Workers in wet gloves turn a guardrail post's crank by this hand piece, pushing sideways with about 100 N. It goes on an upright round steel bar, 11.1 mm in diameter, whose last 2 mm are widened to 12.5 mm; below its end the bar is straight for 44 mm. The piece must cover the bar's end, go on without tools or glue, and stay on when pulled. It sees sun, rain and cement, and 4,000 are made each year.

Going on without glue and then staying on calls for something that stretches, so the grip is moulded in black thermoplastic elastomer (TPE). The bore is 10.5 mm, about 6 percent smaller than the bar when relaxed. Near the closed end it opens into a 12 mm recess, 2 mm high, which snaps over the widened end. A sloped step leads into the recess, so the soft part can be stripped off the mould's core.

A 1 mm flare at the mouth helps to start it over the widened end. Outside it is 16 mm in diameter and 36 mm long, which fits on the straight part of the bar. The wall is 2.75 mm, or 2 mm at the recess, and the closed end 2.5 mm, which is even enough for moulding. A 3 mm radius rounds the top for the palm.

The model, in CadQuery:

```python
"""Grip. A closed sleeve; origin: its mouth."""

import cadquery as cq

EDGE = 0.5                  # radius in the corner at the recess's closed end
BARB_H = 2
GRIP_D = 16
GRIP_L = 36
GRIP_END = 2.5
GRIP_R = 3
GRIP_LEAD = 1               # lead-in for the barb
GRIP_BORE = 10.5            # stretched over the bar
SEAT_D = 12                 # recess, stretched over the barb

floor = GRIP_L - GRIP_END
ramp = (SEAT_D - GRIP_BORE) / 2

bore = (
    cq.Workplane("XZ")
    .moveTo(0, 0)
    .lineTo(GRIP_BORE / 2 + GRIP_LEAD, 0)
    .lineTo(GRIP_BORE / 2, GRIP_LEAD)
    .lineTo(GRIP_BORE / 2, floor - BARB_H - ramp)
    .lineTo(SEAT_D / 2, floor - BARB_H)
    .lineTo(SEAT_D / 2, floor - EDGE)
    .tangentArcPoint((SEAT_D / 2 - EDGE, floor), relative=False)
    .lineTo(0, floor)
    .close()
    .revolve(360, (0, 0, 0), (0, 1, 0))
)

grip = (
    cq.Workplane("XY")
    .circle(GRIP_D / 2)
    .extrude(GRIP_L)
    .faces(">Z")
    .edges()
    .fillet(GRIP_R)
    .cut(bore)
)

result = grip
```
